A welding press's control panel sits on the front of its head. Behind it the head is an open steel box: side plates 458 mm apart, a 15 mm bottom plate and a roof, 360 mm high over all. We need the part that closes the front edges of this box and gives the panel its seat.

The panel is 2 mm aluminium, 466 x 358 mm, and weighs about 3 kg wired. Its eight M4 x 6 screws are at 0 and ±221 mm across and 0 and ±168 mm in height, with none in the centre. It must lie flat on the seat and on the side plates' front edges.

For service it comes out forward with its devices and earth terminal, which reach 204 mm to either side of the middle, 141 mm above and 137 mm below.

Operators press its buttons all shift. 200 machines a year.

What the panel needs is a flat rim with threads, and a hole large enough for everything on its back. I cut both from one 5 mm S235 plate by laser, 458 x 360 mm, and weld it in flush with the side plates' front edges. The panel covers these two seams by 4 mm, so they are ground flush. It ties the two sides together at the open front, and is powder coated with the frame.

The opening is 424 x 312 mm. That clears everything on the panel's back by at least 8 mm, so the wired panel draws straight out. What remains is a rim 17 mm wide at the sides and 24 mm above and below.

The eight M4 threads go straight into the plate. Past the 2 mm panel, a 6 mm screw reaches 4 mm into it, almost six turns, and doesn't come through. They are tapped after welding, as the side ones lie only 8 mm from the welded edge, where spatter would spoil them. The lower three need a deeper hole than the plate gives: the bottom plate closes them from behind, and 4 mm of screw in a 5 mm hole would leave 1 mm for the tap's lead, where an ordinary tap needs at least 1.4 mm. So after welding I have them drilled on into the bottom plate, 3.3 mm in diameter and 10 mm deep from the front face, before they are tapped. That leaves 6 mm for the lead. I ask the bottom plate's designer to allow for these three holes, which go 5 mm into its front edge, with their centres 3 mm below its top face.

The model, in build123d:

```python
"""Panel frame."""

from build123d import *

def grid(us, vs):
    return [(u, v) for u in us for v in vs]


def row(count, pitch, middle=0):
    return [middle + (k - (count - 1) / 2) * pitch for k in range(count)]


FRAME_W = 470
SIDE_T = 6
INNER_W = FRAME_W - 2 * SIDE_T
HEAD_Z = 1400
TOP_Z = 1760
PANEL_FRAME_T = 5
PANEL_OPENING = (424, 312)
PANEL_SCREWS = [p for p in grid(row(3, 221), row(3, 168)) if p != (0, 0)]


def pad(size, start, end, at=((0, 0),), on=Plane.XY, r=0, mode=Mode.ADD):
    with BuildSketch(on.offset(start)) as s:
        with Locations(*at):
            RectangleRounded(*size[:2], r) if r else Rectangle(*size[:2])
    extrude(s.sketch, end - start, dir=on.z_dir, mode=mode)


def boss(d, start, end, at=((0, 0),), on=Plane.XY, mode=Mode.ADD):
    with BuildSketch(on.offset(start)) as s:
        with Locations(*at):
            Circle(d / 2)
    extrude(s.sketch, end - start, dir=on.z_dir, mode=mode)


def holes(d, start, end, at=((0, 0),), on=Plane.XY):
    boss(d, start, end, at, on, Mode.SUBTRACT)


def window(size, start, end, at=((0, 0),), on=Plane.XY, r=0):
    pad(size, start, end, at, on, r, Mode.SUBTRACT)


with BuildPart() as p:
    pad((INNER_W, TOP_Z - HEAD_Z), -PANEL_FRAME_T, 0)
    window(PANEL_OPENING, -PANEL_FRAME_T, 0, r=10)
    holes(4, -PANEL_FRAME_T, 0, PANEL_SCREWS)  # M4, tapped after welding; the lower three are first drilled on into the bottom plate, 10 deep from the face

result = p.part
```
